- Inside a small driverless vehicle, wiring looms run lengthwise above the electronics. They need something to be tied to between the frame's posts.
- Each row has three round posts, Ø25, at x −215, 0 and 200 mm, each with two M4 threads, one for each support, facing the vehicle's middle.
- Two such supports sit on each row, 32 mm apart in height.
- Cable ties must go round at any point, and their edges must not cut into insulation.
- Load: about 10 N of loom in the middle of a span, and steady vibration.
- 200 a year. Dry.

Ties can go anywhere between the posts if the support is a plain strip that they wrap round. It is cut from 3 mm aluminium sheet, 10 mm wide, and the edges are brushed by hand so that they don't cut ties or insulation.

The strip stands on edge, so its 10 mm depth carries the load. With 10 N in the 215 mm span it sags 10 × 215³ / (48 × 69,000 × 250) = 0.12 mm.

It is 429 mm long with round ends and reaches 7 mm past each outer screw. Three plain 4.5 mm holes match the posts. At 10 mm wide, two bars 32 mm apart leave 22 mm between them for fingers and cables.

The model, in FreeCAD:

```python
"""Lacing bar, drawn lying flat: x as on the vehicle, y its height."""

import FreeCAD as App
import Part
from FreeCAD import Vector

POST_XS = (-215, 0, 200)
LACING_W = 10
LACING_T = 3
METRIC = {2: (0.4, 2.4, 3.8, 1.5), 2.5: (0.45, 2.9, 4.5, 2), 3: (0.5, 3.4, 5.5, 2.5), 4: (0.7, 4.5, 7, 3), 5: (0.8, 5.5, 8.5, 4),
          6: (1, 6.6, 10, 5), 8: (1.25, 9, 13, 6), 10: (1.5, 11, 16, 8)}
UP = Vector(0, 0, 1)


def slot(x1, x2, width):
    """A slot along x, with its end arcs centred on x1 and x2."""
    r = width / 2
    return Part.Wire([
        Part.LineSegment(Vector(x1, -r, 0), Vector(x2, -r, 0)).toShape(),
        Part.Arc(Vector(x2, -r, 0), Vector(x2 + r, 0, 0), Vector(x2, r, 0)).toShape(),
        Part.LineSegment(Vector(x2, r, 0), Vector(x1, r, 0)).toShape(),
        Part.Arc(Vector(x1, r, 0), Vector(x1 - r, 0, 0), Vector(x1, -r, 0)).toShape(),
    ])


bar = Part.Face(slot(POST_XS[0] - 2, POST_XS[-1] + 2, LACING_W)).extrude(UP * LACING_T)
holes = [Part.makeCylinder(METRIC[4][1] / 2, LACING_T + 2, Vector(x, 0, -1)) for x in POST_XS]

result = bar.cut(holes)
Part.show(result)
```
